Rear housing for a bench instrument. It closes the back and both sides of a column that holds a 100 W supply and a controller. Heights are from the bench; x runs forward from the frame's rear edge.

The frame plates are 167 mm wide with 19 mm rear corners. M4 threads in both flanks: x 36 and 130 at height 19; x 162 at 260; x 35 and 168 at 408.5. An inner wall closes the front at x = 137, up to a deck at height 254. Above the deck another cover begins at x = 175. A plastic cap begins at height 413.

On the right, the 12 mm necks of two knobs, which unscrew, pass through at x = 117, anywhere from height 60 to 203. Their studs run in an 8.2 mm slot of a steel rail, 9.5 mm inside the cover, which keeps fingers out. At the rear, inlet and switches fill 111 mm in the middle, from height 33 to 67. They sit in a steel mains panel on the frame, 126 mm wide and from height 23 to 85, which closes the gaps round them. The cover needs an earth point and comes off rearward for service. 300 a year.

Steel sheet, 1.5 mm thick, is stiff at this size, can be earthed and needs no mould. It is laser-cut flat, rolled round its two rear corners and powder-coated.

The cover is 170 mm wide and 400 mm tall, from 12.5 to 412.5 mm above the bench, which leaves 0.5 mm under the cap. Its 20 mm corners follow the frame. Each side is 138 mm deep below the deck, to meet the inner wall, and 176.5 mm above it, to meet the other cover with a 0.5 mm seam.

- Five 4.5 mm holes a side match the threads.
- A slot 13 mm wide on the right lets the knob necks travel with 0.5 mm a side.
- A window of 116 x 40 mm clears inlet and switches, so the cover pulls off past them.
- Eighteen slots, 3 x 40 mm, in two rows at the rear let warm air out.
- A 4 mm hole takes the earth stud.

The model, in CadQuery:

```python
"""Column cover.

x = 0 lies 240.2 mm in front of the frame's rear edge; +y is the right side, seen from the front.
The solid stands on z = 0, 12.5 mm above the bench; the heights in the constants are from the bench.
"""

import cadquery as cq

CLEAR = {2.5: 2.9, 3: 3.4, 4: 4.5, 5: 5.5}
REAR, HALF, CORNER, SHEET = -242, 85, 20, 1.5
INSIDE = HALF - SHEET
SEAM_X, SEAM_GAP, SEAM_NOTCH_Z, SEAM_NOTCH_R = -65.5, 0.5, 402, 1
COVER_Z = 12.5
THROAT_X = -104
THROAT_R = 24
SLOT_X, SLOT_W = -123, 13
DECK_Z = 254
TOP_Z = 403
TOP_T = 10
CAP_Z = TOP_Z + TOP_T
BASE_COVER_SCREWS = [(-204, 19), (-110.5, 19)]
THROAT_SCREW = (-78, 260)
TOP_COVER_SCREWS = [(-205, 408.5), (-72, 408.5)]
UPPER_STOP_Z = 203
LOWEST_STOP_Z = 60
MAINS_WINDOW = (-58, 58, 30, 70, 3)
COVER_STUD = (-25, 96)
VENTS = [(y, z) for z in (165, 330) for y in range(-40, 41, 10)]


def side_plane(y):
    """For a sketch in (x, height above the bench) at this y; it extrudes toward -y."""
    return cq.Workplane("XZ", origin=(0, y, -COVER_Z))


def rear_plane():
    """For a sketch in (y, height above the bench) on the rear face; it extrudes toward +x."""
    return cq.Workplane("YZ", origin=(REAR, 0, -COVER_Z))


def channel(rear, half, corner):
    """A block from rear to the seam, with its rear corners rounded."""
    return (
        cq.Workplane("XY", origin=(rear, -half, 0))
        .box(SEAM_X - rear, 2 * half, COVER_TOP - COVER_Z, centered=False)
        .edges("|Z and <X")
        .fillet(corner)
    )


COLUMN_COVER_SCREWS = [*BASE_COVER_SCREWS, THROAT_SCREW, *TOP_COVER_SCREWS]
COVER_TOP = CAP_Z - SEAM_GAP
ACROSS = 2 * HALF + 2

cover = channel(REAR, HALF, CORNER).cut(channel(REAR + SHEET, INSIDE, CORNER - SHEET))

throat = (
    side_plane(HALF + 1)
    .moveTo(THROAT_X, 0)
    .lineTo(THROAT_X, DECK_Z - THROAT_R)
    .tangentArcPoint((THROAT_X + THROAT_R, DECK_Z), relative=False)
    .lineTo(SEAM_X, DECK_Z)
    .lineTo(SEAM_X, 0)
    .close()
    .extrude(ACROSS)
)
screws = side_plane(HALF + 1).pushPoints(COLUMN_COVER_SCREWS).circle(CLEAR[4] / 2).extrude(ACROSS)
notch = side_plane(HALF + 1).moveTo(SEAM_X, SEAM_NOTCH_Z).circle(SEAM_NOTCH_R).extrude(ACROSS)
cover = cover.cut(throat).cut(screws).cut(notch)

slot = (
    side_plane(HALF)
    .moveTo(SLOT_X, (UPPER_STOP_Z + 1 + LOWEST_STOP_Z) / 2)
    .slot2D(UPPER_STOP_Z + 1 - LOWEST_STOP_Z + SLOT_W, SLOT_W, 90)
    .extrude(SHEET)
)
cover = cover.cut(slot)

# window for the mains panel, earth stud and vents
y0, y1, z0, z1, window_r = MAINS_WINDOW
window = (
    rear_plane()
    .moveTo((y0 + y1) / 2, (z0 + z1) / 2)
    .rect(y1 - y0, z1 - z0)
    .extrude(SHEET)
    .edges("|X")
    .fillet(window_r)
)
stud = rear_plane().moveTo(*COVER_STUD).circle(2).extrude(SHEET)
vents = rear_plane().pushPoints(VENTS).slot2D(40, 3, 90).extrude(SHEET)
cover = cover.cut(window).cut(stud).cut(vents)

result = cover
```
